Two varistor discs share one earth connection, which lies between them and ends in a plug blade.

Datum: centre of the discs, midway between them.
- Discs: 41 x 35 x 3 mm, soldered on both faces; the outer 2 mm must stay free of solder.
- The pack, with a 0.5 mm plate on each outer side, must fit a depth of 8.75 mm, some of it resin cover.
- The socket takes a blade 6 x 1 mm. It lies flat, 19.6 mm below the datum, centred 2.5 mm to the right, its tip 34 mm behind.
- The pocket's floor is 20.3 mm below the datum from 10.1 mm behind it to the rear wall, and 17.9 mm below it further forward.
- The blade leaves through a 1.45 mm high slot in the pocket's rear wall, 20.9 mm behind the datum. The slot is open to the left, where resin is poured to 4.75 mm from the datum; it must not run out. To the right the slot runs on through the pocket's right wall, which lies 4 to 4.9 mm from the datum; there it is 1.25 mm high and starts 10.3 mm behind the datum.

Impulses are 12.5 kA (39 kA²s). Make 240,000 a year.

Since the socket asks for a 1 mm blade, the whole electrode is cut from 1 mm copper strip, and plate, tail and blade are one piece with no joint in the surge path. The pack is then 0.5 + 3 + 1 + 3 + 0.5 = 8 mm thick, leaving 0.75 mm for resin.

The plate measures 37 x 31 mm with rounded corners, which keeps solder off the 2 mm rim of the discs; only the tail crosses it. Below the discs a 6.5 mm wide tail turns through one right angle, so that the blade lies flat as the socket needs. The narrowest part of the path is 5.6 mm wide and warms by about 6 K in an impulse.

The blade's root widens to the left as far as the resin level. It closes the slot in the rear wall to about 0.2 mm above and below, so the pouring fixture has only that gap to seal there. The tail also passes through the slot in the pocket's right wall, with 0.1 to 0.2 mm round it. That wall is the bottom during pouring, so the fixture must seal this gap too, from outside, or resin runs out. The blade's tip has 1.2 mm bevels to find the socket. A progressive die suits this flat blank with a single bend; tin plating helps both solder and contact.

CAD program (OpenSCAD, mm):

```openscad
// Earth electrode.
// The brief's datum, the centre of the discs, lies at x = EARTH_X (-2.5), y = DISC_Y (-38.5), z = 0.
// x runs to the right, y to the rear and z up.

$fn = 96;

BLADE_X = [-3, 3];
BLADE_T = 1;
BLADE_R = 0.8;
BLADE_POINT = 1.2;
EARTH_Z = -19.6;
EARTH_END = -4.5;
PARTITION = [1.5, 2.4];
DISC_L = 41;
DISC_H = 35;
DISC_T = 3;
DISC_Y = -38.5;
DISC_RIM = 2;
PLATE_R = 1.5;
FOIL_T = 0.5;
TAIL_Y = [-28, -21.5];
TAIL_X = [-1.1, 4.5];
DAM_Y = [-18.4, -13.4];
RESIN_X = -7.25;
EARTH_X = PARTITION[0] - FOIL_T - DISC_T - BLADE_T / 2;

module rect(u0, u1, v0, v1) {
    translate([u0, v0]) square([u1 - u0, v1 - v0]);
}

function arc(c, r, a0, a1, n = 24) =
    [for (i = [0:n]) let (a = a0 + (a1 - a0) * i / n) c + r * [cos(a), sin(a)]];

// (x, z) section of a sheet of thickness t that comes down at x, bends to the inside radius r and runs along z to x_end.
module strip(x, z, x_end, t, r) {
    c = [x + t / 2 + r, z + t / 2 + r];
    polygon(concat(
        [[x - t / 2, 0]],
        arc(c, r + t, 180, 270),
        [[x_end, z - t / 2], [x_end, z + t / 2]],
        arc(c, r, 270, 180),
        [[x + t / 2, 0]]
    ));
}

module electrode_plate(x, t) {
    translate([x - t / 2, DISC_Y, 0])
        rotate([90, 0, 90])
            linear_extrude(t)
                offset(r = PLATE_R)
                    square([DISC_L - 2 * DISC_RIM - 2 * PLATE_R,
                            DISC_H - 2 * DISC_RIM - 2 * PLATE_R], center = true);
}

// (x, y) of a pointed plug blade.
module blade_outline(root, end) {
    a = BLADE_X[0];
    b = BLADE_X[1];
    polygon([[a, root], [b, root], [b, end - BLADE_POINT], [b - BLADE_POINT, end],
             [a + BLADE_POINT, end], [a, end - BLADE_POINT]]);
}

module earth_blade() {
    rect(TAIL_X[0], TAIL_X[1], TAIL_Y[1], DAM_Y[1]);
    rect(RESIN_X, 0, DAM_Y[0], DAM_Y[1]);  // its wide root dams the resin
    blade_outline(DAM_Y[1], EARTH_END);
}

union() {
    electrode_plate(EARTH_X, BLADE_T);

    translate([0, TAIL_Y[1], 0])
        rotate([90, 0, 0])
            linear_extrude(TAIL_Y[1] - TAIL_Y[0])
                strip(EARTH_X, EARTH_Z, TAIL_X[1], BLADE_T, BLADE_R);

    translate([0, 0, EARTH_Z - BLADE_T / 2])
        linear_extrude(BLADE_T)
            earth_blade();
}
```
